Design the rib that stands halfway out in the fixed centre wing of an 11 kg drone, one on each side. It gives the skins their shape and steadies three tubes.

Positions are from the axis of the main tube, which is 23 mm in diameter and crosses the rib squarely:
- front tube, 10 mm: 130 mm ahead, 4.5 mm above;
- socket tube, 12 mm: 158 mm aft, 9.5 mm below; it can push up or down with 235 N;
- cable bundle, up to 34 × 13 mm: 82 mm aft, 4 mm below;
- on the right side only, the thin leads of an airspeed probe and an aerial: about 95 and 55 mm ahead, 5 and 10 mm above;
- wing section: nose 177 mm ahead and 5 mm above, chord 403 mm, 11% thick, pitched 3.3° nose up. For each mm further out, the nose lies 0.56 mm further aft and the chord is 0.13 mm shorter. The skins are 1 mm thick and are bonded to the rib.

All tubes are bonded in. It works from -30 to +40 °C, and every gram counts. Quantity: 200 a year.

Most of this rib only holds a shape, so 3 mm birch plywood cut by laser is enough, and the tube holes come out in the same cut as the outline. Each tube hole is 0.2 mm over size for glue.

The socket's 235 N bears on 12 × 3 mm, or 6.5 MPa, which the plywood takes. The section is thin there, with about 3 mm of wood above and below the hole, so the bonded skins have to help.

The cables get a 36 × 15 mm slot with round ends. Between the front and main tubes I cut two lightening holes, 29 and 32 mm across. They leave about 6 mm of wood at top and bottom and at least 6 mm to the tube holes. A third hole further forward would run into the front tube. On the right side the two holes also let the leads of the airspeed probe and the aerial through.

The rib stops at 94% of the chord, where it is down to about 7 mm high. In front it stops at 2%, still about 15 mm high: the last 8 mm are left to the glue seam of the skins, whose tight curve keeps its shape there without a rib. Its outline is what the sections at its two faces have in common, since a laser cuts a square edge and the wing is swept and tapers.

The part in CadQuery (millimetres):

```python
"""Centre middle rib, lying flat: x aft along the chord, y up from the chord plane, z through the plywood.

The main tube's axis is at x 460.3, y 5.2. The brief's directions are level, so they are turned from these by the wing's pitch of 3.3 degrees.
"""

import math
import cadquery as cq

BOND, EDGE_BOND = 0.2, 0.16  # glue lines: on faces, and between the wing skins' edges
PLY = 3
FAR = 2000
SHELL = 1.0
APEX_X, SWEEP, ROOT_CHORD, TAPER = 199.5, 0.56, 422.5, 0.1315  # sweep and taper in mm a mm of span
WING_Z, INCIDENCE, DIHEDRAL = 55, 3.3, 1.05
FOIL = {1: (0.177, 0, 0.075), -1: (0.14, -0.15, 0.095)}  # shape terms of the upper and the lower side
SKIN = 0.6
STUB_RIB_Y = 150
CABLE_SLOT = (36, 15)
JOINER_AT = (460, 36.5)
CARRY_D = 23
PEG_AT = (618, 27)
PEG_SOCKET_D = 12
FRONT_SPAR_AT = (330, 41)
FRONT_SPAR_D = 10
SEAM_CONNECTOR_AT = (542, 34.5)
WING = (
    cq.Location((0, 0, WING_Z))
    * cq.Location((0, 0, 0), (0, 1, 0), INCIDENCE)
    * cq.Location((0, 0, 0), (1, 0, 0), DIHEDRAL)
)
TO_WING = WING.inverse


def leading_edge(y):
    return APEX_X + SWEEP * y


def chord(y):
    return ROOT_CHORD - TAPER * y


def foil(y, share, face):
    """A point 0.6 mm (SKIN) under the outside of the upper (1) or lower (-1) skin; the inside of the 1 mm skins here is 0.4 mm deeper."""
    a, b, c = FOIL[face]
    terms = face * chord(y) * (a + b * share + c * share ** 2)
    return cq.Vector(leading_edge(y) + share * chord(y), math.sqrt(share) * (1 - share) * terms + face * EDGE_BOND / 2)


def camber(y, share):
    return (foil(y, share, 1) + foil(y, share, -1)) * 0.5


def skin_point(y, t, face, out):
    """The point so far outside the foil, at the root t of the chord's share."""
    point = foil(y, t * t, face)
    run = foil(y, (t + 1e-5) ** 2, face) - point
    normal = cq.Vector(-run.y * face, run.x * face).normalized() if t else cq.Vector(-1, 0)
    return point + normal * out


def foil_curve(y, face, out):
    """Points along one side from the nose, and the tangents at both ends."""
    last, steps = 1 + min(out, 0) * 6 / chord(y), 14  # what lies inside the skins ends short of the trailing edge
    at = lambda k: skin_point(y, last * k / steps, face, out)
    ends = [(at(0.01) - at(0)) * 100, (at(steps) - at(steps - 0.01)) * 100]
    return [at(k) for k in range(steps + 1)], ends


def wing_section(y, out):
    upper, upper_ends = foil_curve(y, 1, out)
    lower, lower_ends = foil_curve(y, -1, out)
    parameters = [float(k) for k in range(len(upper))]
    return (
        cq.Workplane("XY")
        .spline(upper, tangents=upper_ends, parameters=parameters, scale=False)
        .lineTo(lower[-1].x, lower[-1].y)
        .spline(lower[::-1], tangents=[lower_ends[1] * -1, lower_ends[0] * -1], parameters=parameters, scale=False)
        .close()
    )


def crossing(at):
    """Where a line across the span, at this x and height, passes the middle of the rib."""
    x, _, z = (TO_WING * cq.Location((at[0], middle, at[1]))).toTuple()[0]
    return x, z


y = STUB_RIB_Y
middle = y + PLY / 2
nose, end = camber(y, 0.02).x, camber(y, 0.94).x
inset = SKIN - SHELL - 0.15

# a square edge has to fit at both faces
part = wing_section(y, inset).extrude(PLY).intersect(wing_section(y + PLY, inset).extrude(PLY))
part = part.intersect(cq.Workplane("XY").moveTo((nose + end) / 2, 0).rect(end - nose, FAR).extrude(PLY))

taken = []
for at, d in ((JOINER_AT, CARRY_D), (PEG_AT, PEG_SOCKET_D), (FRONT_SPAR_AT, FRONT_SPAR_D)):
    taken.append((crossing(at)[0], d))
    part = part.pushPoints([crossing(at)]).circle((d + BOND) / 2).cutBlind(PLY)

# the wires' way through the rib
cable_way = crossing((SEAM_CONNECTOR_AT[0], SEAM_CONNECTOR_AT[1] - 2))
part = part.pushPoints([cable_way]).slot2D(*CABLE_SLOT).cutBlind(PLY)

for share in (0.1, 0.2, 0.3):  # lightening holes, where they clear the tubes
    centre, d = camber(middle, share), round((foil(middle - PLY / 2, share, 1) - foil(middle - PLY / 2, share, -1)).y) - 13
    if all(abs(centre.x - x) > (d + size) / 2 + 6 for x, size in taken):
        part = part.pushPoints([(centre.x, centre.y)]).circle(d / 2).cutBlind(PLY)

result = part
```
